Ten M2.5 cap screws hold the thin-walled steel cup of a strain wave gear to a robot joint's output. We want something between their heads and the cup's boss that spreads the load and keeps the turning heads off the cup.

With the boss's face as z = 0, z toward the heads: the boss is Ø23 with an Ø11 bore, and a fixed spigot of Ø11 ends 0.1 mm above the boss's face. The screws stand on an 18.5 mm circle every 30°, except at 0 and 180°, where Ø2.5 dowels reach z 1.45. Heads are Ø4.5, and each screw pulls with 2.4 kN. The cup's inside is Ø34.6. A turning hub of Ø13 begins at z 1.7, and its shaft, up to Ø9, at z 0.6. The place is greased, and no burr may touch the cup. 1,500 a year.

One flat ring serves all ten screws. Their heads are only 0.3 mm apart, so separate washers wider than the heads would not fit.

It is laser-cut from 0.8 mm stainless 304, which needs no coating, and tumbled so that no burr marks the cup. At 0.8 mm it joins the heads' small faces into one band on the boss, and stays 0.9 mm below the turning hub. Under each head the pressure is 2,400 / 10.2 = 235 MPa.

The outside of 24 mm passes the heads' outer edge by 0.5 mm. The bore is 11.3 mm, clear of the spigot. All twelve holes are 2.7 mm, so the ring fits over the dowels in any of twelve positions and either way up, and locates nothing.

The part in FreeCAD (millimetres):

```python
"""Cup clamp."""

import math
import FreeCAD as App
import Part
from FreeCAD import Vector

M2_5_CLEAR = 2.7
CUP_PCD, CUP_PLACES = 18.5, 12  # ten screws and two dowels
CUP_CLAMP_T = 0.8
CUP_CLAMP_D = 24
CLAMP_BORE = 11.3


def on_circle(pcd, angles):
    """Points (x, y) at these angles."""
    return [(pcd / 2 * math.cos(a), pcd / 2 * math.sin(a)) for a in map(math.radians, angles)]


def bolt_circle(pcd, count, start=0):
    """Evenly spaced points (x, y)."""
    return on_circle(pcd, [start + 360 * k / count for k in range(count)])


CUP_PATTERN = bolt_circle(CUP_PCD, CUP_PLACES)


def ring(outer, inner, height):
    return Part.makeCylinder(outer / 2, height).cut(Part.makeCylinder(inner / 2, height))


def cylinders(points, d, height):
    return [Part.makeCylinder(d / 2, height, Vector(x, y, 0)) for x, y in points]


clamp = ring(CUP_CLAMP_D, CLAMP_BORE, CUP_CLAMP_T)
clamp = clamp.cut(cylinders(CUP_PATTERN, M2_5_CLEAR, CUP_CLAMP_T))

result = clamp
Part.show(result)
```
